Please design the removable upper half of a roller conveyor's chain box, which also guides pallets.

Heights are down from the drive rail's top, widths from the rail's inner face. The rail's top flange runs 49 mm outward and takes 3/8 in bolts 24.5 mm out, at 25.4, 1,143 and 2,260.6 mm from the near joint face. The joint faces are 2,286 mm apart; flat caps close the box there, or the next section butts on.

The fixed lower half has its wall's outer face 76.2 mm inward, and that wall ends 64 mm down. Twenty 67 mm rollers cross it, axes 63.8 mm down, from 57.15 mm every 114.3. The chains come within 13.4 mm of the rail's top and reach 68.6 mm inward.

No opening may exceed 12 mm. Removal needs a tool, after which any roller must lift straight out. Indoors, oily; 120 a year.

A roller can only lift out if nothing fixed crosses above its axis, so this guard carries everything from axle height upward. It is one sheet of 3 mm S235, lasered, bent once and powder-coated.

The top is 125.2 mm wide: 76.2 mm over the chains and 49 mm lying on the rail's flange, where three bolts through 11.1 mm holes hold it. Undoing those three opens the chain box along its whole length. The sheet weighs about 9 kg.

The wall hangs 66 mm from the top face and stops 1 mm above the lower wall. Half-round scallops of 73 mm diameter straddle the 67 mm rollers. They leave about 3 mm round each tube, well under the 12 mm allowed, and 41 mm tongues fill the spaces between rollers. Inside, the wall clears the nearest chain by 4.6 mm.

The length is 2,284 mm, which stops 1 mm short of each joint face. The full 2,286 mm between the faces would leave nothing for error: a sheet cut long would keep a cap or a neighbouring section from butting up. The length is toleranced ±1 mm, so even the longest sheet is 1 mm shorter than the space. The gap that this can leave, up to 3 mm at a cap and 6 mm where two sections meet, is well under the 12 mm allowed.

CAD program (OpenSCAD, mm):

```openscad
// Upper chain guard. The heel runs along y; the top lies on the drive rail, the scalloped wall hangs between the rollers.
// The origin is in line with the heel's outer corner, at the near joint face: 76.2 mm inward of the rail's inner face and 3 mm above the rail's top. +x points outward, +z up.

$fn = 96;
eps = 0.01;

INCH = 25.4;
ROLLERS = 20;
ROLLER_PITCH = 4.5 * INCH;
LENGTH = ROLLERS * ROLLER_PITCH;
RAIL_TOP = 28.75 * INCH;
RAIL_DEPTH = 6 * INCH;
RAIL_FLANGE = 49;
RAIL_BOTTOM = RAIL_TOP - RAIL_DEPTH;
AXLE_RISE = 3.5 * INCH;
HOLE_LINE_Z = RAIL_BOTTOM + AXLE_RISE;
ROLLER_YS = [for (i = [0 : ROLLERS - 1]) (i + 0.5) * ROLLER_PITCH];
FLANGE_GAUGE = RAIL_FLANGE / 2;  // back of the web to the bolt line
BOLT_HOLE = 11.1;
GUARD_T = 3;
BOX_WIDTH = 3 * INCH;
GUARD_SPLIT = 1;  // gap between the upper and the lower wall
END_GAP = 1;  // from each joint face to the sheet, whose length is toleranced +/-1
SCALLOP_D = 73;
GUARD_BOLT_YS = [INCH, LENGTH / 2, LENGTH - INCH];

function arc(c, r, from, to, steps = $fn / 4) =
    [for (i = [0 : steps])
        let (a = from + (to - from) * i / steps)
        c + r * [cos(a), sin(a)]];

// Sheet with one square bend, inside radius t. The heel is at the origin, the foot runs to +x, the wall to +y.
module folded_section(foot, rise, t) {
    bend = [2 * t, 2 * t];
    polygon(concat(
        [[0, rise]],
        arc(bend, 2 * t, 180, 270),
        [[foot, 0], [foot, t]],
        arc(bend, t, 270, 180),
        [[t, rise]]
    ));
}

drop = RAIL_TOP + GUARD_T - HOLE_LINE_Z;

difference() {
    translate([0, END_GAP, 0])
        rotate([-90, 0, 0])
            linear_extrude(LENGTH - 2 * END_GAP)
                folded_section(BOX_WIDTH + RAIL_FLANGE, drop - GUARD_SPLIT / 2, GUARD_T);

    for (y = ROLLER_YS)
        translate([-eps, y, -drop])
            rotate([0, 90, 0])
                cylinder(d = SCALLOP_D, h = GUARD_T + 2 * eps);

    for (y = GUARD_BOLT_YS)
        translate([BOX_WIDTH + FLANGE_GAUGE, y, -GUARD_T - eps])
            cylinder(d = BOLT_HOLE, h = GUARD_T + 2 * eps);
}
```
